Two angular-contact bearings, 17 mm outside, carry the ball screw of a syringe pump, and this part holds their outer rings up in the housing. The lower ring stands 0.4 mm proud of the housing's face, which has four M3 threads at (±7.4, ±8.8) mm from the screw's axis. Inside the rings turn a 9.9 mm inner ring and a locknut 10 mm across flats; a 22 mm pulley turns 4.5 mm below the ring's face. Walls stand 13 mm from the axis at front and back. A stalled motor pushes the screw down with 930 N, and the rings must not lift. During assembly a key has to pass up through two of the four threads with this part in place. Yearly need: 1,200.

The pulley decides the thickness. With 4.5 mm down to it, a 4 mm plate leaves 0.5 mm of running gap, so no screw head may stand out. The four M3 holes are countersunk, and the heads lie 0.1 mm under the face.

I cut the plate from stainless 304 by laser, then drill and countersink it in a jig. It measures 25 x 25.4 mm, which clears the walls by 0.3 mm. The 14.5 mm bore bears on the outer ring only: it leaves 1.25 mm of ring width to press on and clears the locknut's corners, about 11.5 mm across.

Since the ring stands proud, the plate always meets it before the housing, and the screws' whole clamp reaches the bearings. The four are tightened crosswise to 0.3 N m, which gives about 0.3 / (0.2 x 0.003) = 500 N each and 2000 N together. A stall takes at most 930 N off that, so at least 1070 N still press the rings home and they don't lift. The holes are plain 3.4 mm ones, so two can stay open for the key until last.

The part in FreeCAD (millimetres):

```python
"""Bearing retainer. Clamps the outer rings of the bearing pair with 2000 N, twice the stall's thrust, and is bent by 100 MPa"""

import math
import FreeCAD as App
import Part
from FreeCAD import Vector

CLEAR = {2: 2.4, 2.5: 2.9, 3: 3.4, 4: 4.5}  # ISO 273 medium
FLAT_HEAD, HEAD_SUNK = 2.24, 0.1  # an ISO 10642 head in diameters, and how far it lies under the face
COUNTERSINK = {d: FLAT_HEAD * d + 2 * HEAD_SUNK for d in (2.5, 3)}
LIP_D = 14.5
RETAINER_SIZE, RETAINER_R, RETAINER_T = (25, 25.4), 3, 4
GIMBAL_BOLT_R, GIMBAL_TURN = 11.5, -50
GIMBAL_SCREWS = [(s * GIMBAL_BOLT_R * math.cos(math.radians(GIMBAL_TURN)), s * GIMBAL_BOLT_R * math.sin(math.radians(GIMBAL_TURN))) for s in (1, -1)]
RETAINER_HOLES = [(s * x, y) for s in (1, -1) for x, y in GIMBAL_SCREWS]  # a key passes up through the first two to the screws of the gimbal, which holds the ball screw's nut


def countersunk_hole(x, y):
    """A screw's hole through the retainer, with its 90 degree countersink in the lower face."""
    sink_r = COUNTERSINK[3] / 2
    hole = Part.makeCylinder(CLEAR[3] / 2, RETAINER_T + 2, Vector(x, y, -1))
    sink = Part.makeCone(sink_r, 0, sink_r, Vector(x, y, 0))
    return hole, sink


width, length = RETAINER_SIZE
retainer = Part.makeBox(width, length, RETAINER_T, Vector(-width / 2, -length / 2, 0))
corners = [e for e in retainer.Edges if abs(e.BoundBox.ZLength - RETAINER_T) < 0.01]
retainer = retainer.makeFillet(RETAINER_R, corners)
retainer = retainer.cut(Part.makeCylinder(LIP_D / 2, RETAINER_T + 2, Vector(0, 0, -1)))
for x, y in RETAINER_HOLES:
    for tool in countersunk_hole(x, y):
        retainer = retainer.cut(tool)

result = retainer.removeSplitter()
Part.show(result)
```
